Behind a frameless motor on a ball screw's end, a cover is needed that also carries the brake and encoder. From the rear face of the motor's housing, which is 104 mm across with an 85 mm bore and four M3 threads on a 93 mm circle, the motor's circuit board ends 1.9 mm inside. The brake's mounting face must stand 10 mm behind it. Brake and encoder together are 40 mm long, 76 across, and share three M4 x 50 screws on a 66 mm circle; they hold 4 N m. The 10 mm shaft turns through the middle at 1,440 rpm. A hood with a 99 mm bore and 104 mm outside slips over from behind and is held by three radial M3 screws. The drive sits indoors at the tail of a robot's boom, and 40 are built a year.

Everything here is concentric with the shaft, so the plate is turned from aluminium 6061, and its two centring diameters stay true to each other.

A spigot enters the 85 bore by only 1.5, because the motor's board begins 1.9 in; that leaves 0.4. Next comes a rim 104 across and 2 thick, level with the housing outside, which also stops the hood. Behind it the plate steps down to 99 to centre the hood, and three radial M3 threads hold that.

The brake's screws have 50 − 40 = 10 left for thread, and the plate is 11.5 thick there. The brake's torque puts only 4 / (3 × 0.033) = 40 N on each. A 14 hole clears the shaft by 2. The four M3 screws to the housing lie outside the 76 brake, so the plate stays on when the brake is changed.

CAD program (build123d, mm):

```python
"""Reach brake plate: z runs backward along the shaft, and the rear face of the motor's housing lies at z = 81."""

from functools import cache
from math import cos, radians, sin
from build123d import *

FIT = 0.04  # off the spigot that enters a bore
PITCH = {2.5: 0.45, 3: 0.5, 4: 0.7, 5: 0.8, 6: 1, 8: 1.25, 10: 1.5, 12: 1.75, 16: 2}
CLEARANCE = {2.5: 2.9, 3: 3.4, 4: 4.5, 5: 5.5, 6: 6.6, 8: 9, 10: 11, 12: 13.5, 16: 17.5}


def polar(r, angle):
    return r * cos(radians(angle)), r * sin(radians(angle))


def circle_of(pcd, count, start=0):
    return [polar(pcd / 2, start + 360 * k / count) for k in range(count)]


def up(z, points=((0, 0),)):
    """Places on a face that looks up."""
    return [Pos(x, y, z) for x, y in points]


def radial(d, z, count=1, start=0):
    """Places round a cylinder about z, looking outward."""
    return [Rot(0, 0, start + 360 * k / count) * Pos(d / 2, 0, z) * Rot(0, 90, 0) for k in range(count)]


def half_section(*steps):
    """Half the section of a round piece about z, from corners (diameter, z) or (diameter, z, chamfer)."""
    points, broken = [Vector(step[0] / 2, step[1]) for step in steps], []
    for k, (point, step) in enumerate(zip(points, steps)):
        neighbours = points[k - 1], points[(k + 1) % len(points)]
        broken += [point + (other - point).normalized() * step[2] for other in neighbours] if any(step[2:]) else [point]
    return Plane.XZ * Face(Wire.make_polygon(broken))


def holes(places, *steps):
    """Holes from their steps (diameter, depth); the tool starts just clear of the face."""
    section = half_section((0, 0.2), (steps[0][0], 0.2), *((d, -depth) for d, depth in steps if d), (0, -steps[-1][1]))
    with Locations(*places):
        add(Solid.revolve(section, 360, Axis.Z), mode=Mode.SUBTRACT)


def drill(places, d, depth):
    holes(places, (d, depth))


def tap(places, m, depth):
    """A blind thread, with its core drilled three pitches deeper."""
    holes(places, (m, depth), (m - PITCH[m], depth), (m - PITCH[m], depth + 3 * PITCH[m]))


def clear(places, m, depth):
    drill(places, CLEARANCE[m], depth)


REACH_BRAKE = dict(outside=76, length=32, pcd=66, m=4, shaft=10, flat=1)
REACH_HOUSING_END = 81
BRAKE_PLATE_T = 10
HOOD_BORE = 99
REACH_HOUSING_D = 104
BRAKE_PLATE_SCREWS = circle_of(93, 4, 45)
REACH_BRAKE_Z = REACH_HOUSING_END + BRAKE_PLATE_T


@cache
def make_reach_brake_plate():
    z = REACH_HOUSING_END
    with BuildPart() as plate:
        revolve(half_section((14, z - 1.5), (85 - FIT, z - 1.5, 0.5), (85 - FIT, z), (REACH_HOUSING_D, z), (REACH_HOUSING_D, z + 2), (HOOD_BORE - FIT, z + 2), (HOOD_BORE - FIT, REACH_BRAKE_Z, 0.5), (14, REACH_BRAKE_Z)), Axis.Z)
        clear(up(REACH_BRAKE_Z, BRAKE_PLATE_SCREWS), 3, BRAKE_PLATE_T)
        drill(up(REACH_BRAKE_Z, circle_of(REACH_BRAKE["pcd"], 3)), 4, BRAKE_PLATE_T + 2)
        tap(radial(HOOD_BORE - FIT, REACH_BRAKE_Z - 4, 3, 30), 3, 7)
    return plate.part


result = make_reach_brake_plate()
```
